The front of a cart's control drawer carries the operator's devices. Datum: its bottom edge, at the middle, seen from the front.

It closes a U-shaped body of 2 mm steel, 502 mm wide and 210 mm high, and stays on it for good. Posts stand 530 mm apart on either side; the gaps beside the body should be hidden. A lid lies on top with a lip hanging 18 mm down over the front, held by one M5 screw 16 mm behind the face.

Fit four 22 mm devices (lamp, stop button with a 40 mm head, key switch, socket), a 52 mm meter with a 60 mm rim, a 40 mm pull knob on M8 and an M6 earth screw. A slide bolt is centred 200 left and 27 up, with M4 screws 84 x 26 apart. Expect a 200 N pull. 40 a year.

I match the body with 2 mm S235, so the two weld without burning through, and cut every hole by laser in the flat.

The face is 518 mm wide. It passes the body by 8 mm a side and hides most of the gap, yet keeps 6 mm from each post. The top edge is bent back 26 mm. This flange stiffens the face against the pull, carries the lid, and has a 6.4 mm hole for a pressed-in M5 nut. Its ends and the face's top corners are cut back, so the flange fits between the body's sides.

The five devices stand in one row, 88 mm up at 80 mm spacing, which leaves 30 mm between the meter's rim and the stop button. The knob's hole is central, 164 mm up, just below the lid's lip.

The slide bolt gets four 5.4 mm holes for pressed-in M4 nuts, since 2 mm is too thin to tap.

CAD program (FreeCAD, mm):

```python
"""Front panel. Its bottom edge lies at z = 200, so every height here is 200 more than over that edge."""

import math

import FreeCAD as App
import Part
from FreeCAD import Vector

notch_w = 530
face_w = 518
box_h = 210
box_t = 2
box_r = 2
box_bottom = 200
box_flange = 26
box_relief = 5
box_top = box_bottom + box_h
lid_screw_inset = 16
post_x = notch_w / 2
slide_t = 10
shim_t = 4
box_w = 2 * (post_x - shim_t - slide_t)
panel_z, panel_pitch, button_hole, meter_hole = 288, 80, 22.5, 52.5
knob_z, earth_at = 364, (205, 244)
latch_at = (-200, 227)
latch_holes = (84, 26)


def rod(d, start, end):
    """A round bar, or the room of a hole, from start to end."""
    way = Vector(*end) - Vector(*start)
    return Part.makeCylinder(d / 2, way.Length, Vector(*start), way)


latch_screws = [(latch_at[0] + s * latch_holes[0] / 2, latch_at[1] + t * latch_holes[1] / 2) for s in (-1, 1) for t in (-1, 1)]
front_panel_holes = [*[(k * panel_pitch, panel_z, meter_hole if k == -1 else button_hole) for k in range(-2, 3)],
                     (0, knob_z, 9), (*earth_at, 6.6), *[(x, z, 5.4) for x, z in latch_screws]]


def panel(width, holes):
    """An end of the drawer: its face lies in y = 0, and its top flange, which the lid lies on, turns to +y."""
    x0 = -width / 2
    r_out = box_r + box_t
    bend_y, bend_z = r_out, box_top - r_out  # centre of the bend
    c = math.sqrt(0.5)

    p1 = Vector(x0, 0, box_bottom)
    p2 = Vector(x0, 0, bend_z)
    p3 = Vector(x0, bend_y, box_top)
    p4 = Vector(x0, box_flange, box_top)
    p5 = Vector(x0, box_flange, box_top - box_t)
    p6 = Vector(x0, bend_y, box_top - box_t)
    p7 = Vector(x0, box_t, bend_z)
    p8 = Vector(x0, box_t, box_bottom)
    outer_mid = Vector(x0, bend_y - r_out * c, bend_z + r_out * c)
    inner_mid = Vector(x0, bend_y - box_r * c, bend_z + box_r * c)

    outline = Part.Wire([
        Part.LineSegment(p1, p2).toShape(),
        Part.Arc(p2, outer_mid, p3).toShape(),
        Part.LineSegment(p3, p4).toShape(),
        Part.LineSegment(p4, p5).toShape(),
        Part.LineSegment(p5, p6).toShape(),
        Part.Arc(p6, inner_mid, p7).toShape(),
        Part.LineSegment(p7, p8).toShape(),
        Part.LineSegment(p8, p1).toShape(),
    ])
    end = Part.Face(outline).extrude(Vector(width, 0, 0))

    relief_w = width - box_w + 2 * box_relief
    cuts = [Part.makeBox(relief_w, 4 * box_flange, 2 * box_relief,
                         Vector(s * width / 2 - relief_w / 2, -2 * box_flange, box_top - box_relief))
            for s in (-1, 1)]
    cuts += [rod(d, (x, 0, z), (x, box_t, z)) for x, z, d in holes]
    return end.cut(cuts)


front = panel(face_w, front_panel_holes)
front = front.cut(rod(6.4, (0, lid_screw_inset, box_top - box_t), (0, lid_screw_inset, box_top)))

result = front.removeSplitter()
Part.show(result)
```
